Staff push a 68 kg robot by a crossbar at its rear and sometimes lean on it. Two of these parts carry the bar. Datum: the rear mouth of the clamp block in the frame, on its level axis.

- Clamp: a slit bore of 20.1 mm, 76 mm deep. An M8 and an M6 bolt pass down through it and through this part, 27 and 62 mm inside the mouth.
- Crossbar: 22 mm tube of stainless 304 with a 1.5 mm wall, running across, its centre 179 mm behind the mouth and 92 mm above the axis; to be joined permanently.
- A console overhangs the space from 49 mm above the axis, as far as 122 mm behind the mouth. Hands need room between it and the bar.
- Load: 500 N downward on the bar, shared by two parts.
- Wiped daily with disinfectant.
- 600 a year.

The part has to run level under the console and then climb behind it, so one bent tube does it without a joint. Stainless 304 stands the disinfectant, welds to the bar and can be polished.

The bore fixes 20 mm outside; the load sets the wall. Half of 500 N acts 179 mm from the mouth, which makes 45 N m there. At the M8 bolt's hole about 29 N m remains, but the hole leaves only 248 mm³ of section modulus with a 3 mm wall. That gives 116 MPa, against about 205 MPa yield, so I keep the thick wall.

The bend has a centre-line radius of 45 mm, 2.25 diameters. It begins behind the console, so the hand space stays open. The upper end is coped to the 22 mm bar for a close weld. Holes of 9 and 6.6 mm pass the two bolts.

The model, in FreeCAD:

```python
"""Handle arm. Its origin is the tube's front end, on the clamp's axis and 77 mm inside the mouth; y points to the rear, z up.

HANDLE_Y, HANDLE_Z, ARM_START, DECK_Z and POST_Y count from the robot's origin, where the mouth is at y = 215 and the axis at z = 861.
"""

import FreeCAD as App
import Part
from FreeCAD import Vector

HANDLE_Y = 394
HANDLE_Z = 953
HANDLE_D = 22
ARM_D, ARM_WALL, ARM_R, ARM_START, COPE = 20, 3, 45, 138, 6
SADDLE_W = 30
SADDLE_PITCH = 35
DECK_Z = 842
DECK_T = 4
DECK_TOP = DECK_Z + DECK_T
POST_Y = (-238, 188)
CLEAR = {3: 3.4, 4: 4.5, 5: 5.5, 6: 6.6, 8: 9}
UP = Vector(0, 0, 1)
DOWN = Vector(0, 0, -1)
RIGHT = Vector(1, 0, 0)


def drilled(d, depth, place, way=DOWN):
    return Part.makeCylinder(d / 2, depth, place, way)


ARM_Z = DECK_TOP + SADDLE_W / 2


def make_handle_arm():
    reach, rise = HANDLE_Y - ARM_START, HANDLE_Z - ARM_Z
    straight = reach - ARM_R
    rear = Vector(0, 1, 0)
    circles = [
        Part.Wire(Part.makeCircle(r, Vector(0, 0, 0), rear))
        for r in (ARM_D / 2, ARM_D / 2 - ARM_WALL)
    ]
    ring = Part.makeFace(circles, "Part::FaceMakerBullseye")
    bend_start = ring.translated(Vector(0, straight, 0))
    bend_centre = Vector(0, straight, ARM_R)
    bend_end = bend_start.rotated(bend_centre, RIGHT, 90)

    arm = ring.extrude(rear * straight)
    bend = bend_start.revolve(bend_centre, RIGHT, 90)
    upright = bend_end.extrude(UP * (rise - COPE - ARM_R))
    arm = arm.fuse([bend, upright]).removeSplitter()

    arm = arm.cut(drilled(HANDLE_D, 2 * ARM_D, Vector(-ARM_D, reach, rise), RIGHT))  # coped to the bar
    arm = arm.cut(drilled(CLEAR[8], ARM_D, Vector(0, POST_Y[1] - ARM_START, ARM_D / 2)))
    arm = arm.cut(drilled(CLEAR[6], ARM_D, Vector(0, POST_Y[1] - SADDLE_PITCH - ARM_START, ARM_D / 2)))
    return arm


result = make_handle_arm()
Part.show(result)
```
